On each flank of a show drone, a bracket joins the hull to the saddle that carries the firework tubes, and a fountain clip hangs from it. Distances are from the aircraft's middle; heights are from the axis of the mounting screws.

The hull wall stands 27.7 out at that axis, leans 1 degree outward as it rises, and has two round bosses, 7.8 mm across, with M3 threads, 5 either side of the cross line. They end 30.7 out. The saddle's skirt lands 64 out, leaning 1 degree inward as it rises, and the same two M3 × 40 screws clamp skirt, bracket and hull together. The fountain clip bolts up against a level face 11 below the axis, by two M3 screws 59 out, 18 and 31 behind the cross line. That is so on both flanks. Ahead of and behind each bracket, an arm runs out from the aircraft's middle at 45 degrees, 20 wide, with its top 7.5 below the axis; the bracket must clear it.

Each side carries 0.3 kg, which becomes 56 N in a hard landing. Sparks fall on it, so it must be self-extinguishing. Two per aircraft, 4,000 a year.

Both flanks want the clip at the rear, which would normally mean a left and a right piece. I put clip holes at both ends of the shelf instead. The bracket turned half round then fits the other side, and one mould serves all 4,000.

It is a short beam between hull and saddle, 19 high and 22.6 wide, hollowed from below by two pockets. The web between them and the walls outside them take the clamping force of the long screws. If all 56 N acted at the skirt, 33.3 mm from the bosses, the moment would be 1.9 N m. The pocketed section has a modulus of about 420 mm³, so the stress is below 5 MPa.

A recess 8.2 high fits over the hull's bosses and locates the bracket, while the clamped faces carry the weight by friction. The shelf is 2.2 thick and widens to 72 at its outer edge to reach the clip holes. Its slanting edges clear the arms by about 3.

PA6-GF30 V0 is stiff and puts itself out. The mould parts under the shelf, with a side core at each end for the screw holes.

The model, in build123d:

```python
"""Side bracket. A beam, open below, between body and saddle, with clip holes at both ends of its shelf, so that one piece serves both sides.

Drawn in place on the right flank: x = 0 is the aircraft's middle, and the mounting screws' axis is at z = 99.
"""

import math
from build123d import *

DRAFT = 1
HALF_W = 28.5
SHOULDER_Z = 144
BEAM_X, BEAM_HALF_W, BEAM_TOP, SHELF_Z, SHELF_T = 64, 11, 107, 88, 2.2
MOUNT_X, MOUNT_Y, MOUNT_Z = 30.7, 5, 99  # inserts in the body's sides
CAN_SCREW_X = 59
CAN_SCREW_YS = (-31, -18)
X, Y, Z = Vector(1, 0, 0), Vector(0, 1, 0), Vector(0, 0, 1)
CUT = Mode.SUBTRACT


def tan(angle):
    return math.tan(math.radians(angle))


def level(z):
    return Plane.XY.offset(z)


def facing(at, way):
    """The plane at a point, square to a way."""
    return Plane(at, x_dir=Y if abs(way.X) > 0.9 else X, z_dir=way)


def oblong(w, h, x=0, y=0):
    return [(x + w / 2, y - h / 2), (x + w / 2, y + h / 2), (x - w / 2, y + h / 2), (x - w / 2, y - h / 2)]


def outline(plane, points, r=0):
    """A sketch through the points, with its corners rounded."""
    with BuildSketch(plane) as sketch:
        Polygon(*points, align=None)
        if r:
            fillet(sketch.vertices(), r)
    return sketch.sketch


def skin(*sketches, mode=Mode.ADD):
    """A ruled loft through the sketches."""
    return loft(list(sketches), ruled=True, mode=mode)


def pad(plane, w, h, depth, r=0, draft=DRAFT, mode=Mode.ADD):
    """A block or pocket that stands on the plane and narrows by its draft."""
    less = 2 * depth * tan(draft)
    return skin(outline(plane, oblong(w, h), r), outline(plane.offset(depth), oblong(w - less, h - less), r), mode=mode)


def peg(at, way, d, length, draft=DRAFT, mode=Mode.ADD):
    """A round boss or hole that starts at a point and narrows by its draft."""
    plane, end = facing(at, way), d / 2 - length * tan(draft)
    return add(Solid.make_cone(d / 2, end, length, plane) if draft else Solid.make_cylinder(d / 2, length, plane), mode=mode)


def bore(at, way, d, length):
    return peg(at, way, d, length, 0, CUT)


def lean(z):
    """How far the hull's wall, at a height, stands inside its widest line, which is at SHOULDER_Z."""
    return (SHOULDER_Z - z) * tan(DRAFT)


inner, outer = HALF_W - lean(SHELF_Z) + 0.05, BEAM_X + (MOUNT_Z - SHELF_Z) * tan(DRAFT)
with BuildPart() as bracket:
    pad(facing(((inner + outer) / 2, 0, SHELF_Z), Z), outer - inner, 2 * BEAM_HALF_W + 0.6, BEAM_TOP - SHELF_Z, 1)
    shelf = [(inner + 5, BEAM_HALF_W + 3), (CAN_SCREW_X - 5, 36), (outer + 0.6, 36)]
    extrude(outline(level(SHELF_Z), [*((x, -y) for x, y in shelf), *reversed(shelf)], 3), SHELF_T)
    for y in (-MOUNT_Y, MOUNT_Y):  # the web between the pockets bears the screws' clamping force
        pad(facing(((MOUNT_X + BEAM_X) / 2, y, SHELF_Z), Z), BEAM_X - MOUNT_X - 4.4, 8.6, BEAM_TOP - SHELF_Z - 1.9, 1, mode=CUT)
    pad(facing((MOUNT_X, 0, MOUNT_Z), -X), 2 * MOUNT_Y + 8.2, 8.2, 4, 3.9, -DRAFT, CUT)  # sits on the body's bosses
    pad(facing((MOUNT_X, 0, SHELF_Z + 3.4), -X), 2 * MOUNT_Y + 8.2, 3.4, 4, 1, -DRAFT, CUT)
    for y in (-MOUNT_Y, MOUNT_Y):
        bore((MOUNT_X, y, MOUNT_Z), X, 3.4, 40)
    for y in CAN_SCREW_YS:
        for side in (-1, 1):
            bore((CAN_SCREW_X, side * y, SHELF_Z), Z, 3.2, SHELF_T)

result = bracket.part
```
